This is the moving core of the solenoid that closes a circuit breaker. It is drawn up into the coil and lifts a lever. Heights are from the axis of the lever's pin, at rest.

- Guide: upright brass tube, bore 60 mm, starting at 61 mm.
- Magnetic path: a steel ring round the tube, from 61 to 78 mm, passes the flux into the plunger's side. A fixed core above takes it from the top face.
- Stop: at 197 mm, after a stroke of 27 mm in about 0.17 s. A brass button there, 0.5 mm proud of the core, keeps the plunger from sticking to it. The tube is closed above, so the air must get out.
- Lever: 10 mm thick, with a slot that slides on a 10 mm pin pressed into the plunger. It comes in from one side, ends 13 mm beyond the pin's axis and needs 15 mm above it.
- Pull: 3250 N where the load peaks.
- It must fall back by its own weight.
- 600 a year, for indoor use.

Pull depends on the flux that the steel can carry. Over a face of 59.7 mm diameter, 2800 mm², 3250 N takes about 1.7 T. That is near what mild steel carries well, so the plunger is solid and fills the tube but for 0.3 mm of play. Solid steel also gives it about 3.8 kg to fall back with.

It is turned from S235, 184 mm long, and nickel plated 10 µm thick, which stops rust and hardly changes the fit.

The lever enters an 11 mm slot across the foot, with the pin's hole 14 mm from the end. The slot ends 22 mm above the pin. Even at the top of the stroke that is 12 mm below the steel ring, so the slot never narrows the flux's path.

A groove 4 mm wide and nearly 3 mm deep runs the full length. It lets the trapped air out far more easily than the thin gap round the plunger.

The part in CadQuery (millimetres):

```python
"""Plunger. The solid's heights start at its foot, 14 mm below the pin's axis; PLUNGER_FOOT and CLOSER[1] are the heights of foot and pin in the breaker, at rest."""

import cadquery as cq

PIN = 10  # the lever's pin
LEVER_SLOT = (11, 22)
CLOSER = (240, 66)
AIR_GROOVE = (4, 3)
PLUNGER_D = 60
PLUNGER_PLAY = 0.3
PLUNGER_FOOT = 52
PLUNGER_L = 184

pin, (slot, floor), (groove, deep) = CLOSER[1] - PLUNGER_FOOT, LEVER_SLOT, AIR_GROOVE

plunger = (
    cq.Workplane("XY")
    .circle((PLUNGER_D - PLUNGER_PLAY) / 2)
    .extrude(PLUNGER_L)
    .faces("<Z or >Z")
    .edges()
    .chamfer(1.5)
)

lever_slot = cq.Workplane("XY").rect(slot, 2 * PLUNGER_D).extrude(pin + floor)
plunger = plunger.cut(lever_slot)

# lets the air out of the gap
air_groove = (
    cq.Workplane("XY", origin=(0, PLUNGER_D / 2 - deep, 0))
    .box(groove, PLUNGER_D, PLUNGER_L, centered=(True, False, False))
)
plunger = plunger.cut(air_groove)

pin_hole = cq.Workplane("YZ").center(0, pin).circle(PIN / 2).extrude(PLUNGER_D, both=True)
plunger = plunger.cut(pin_hole)

result = plunger
```
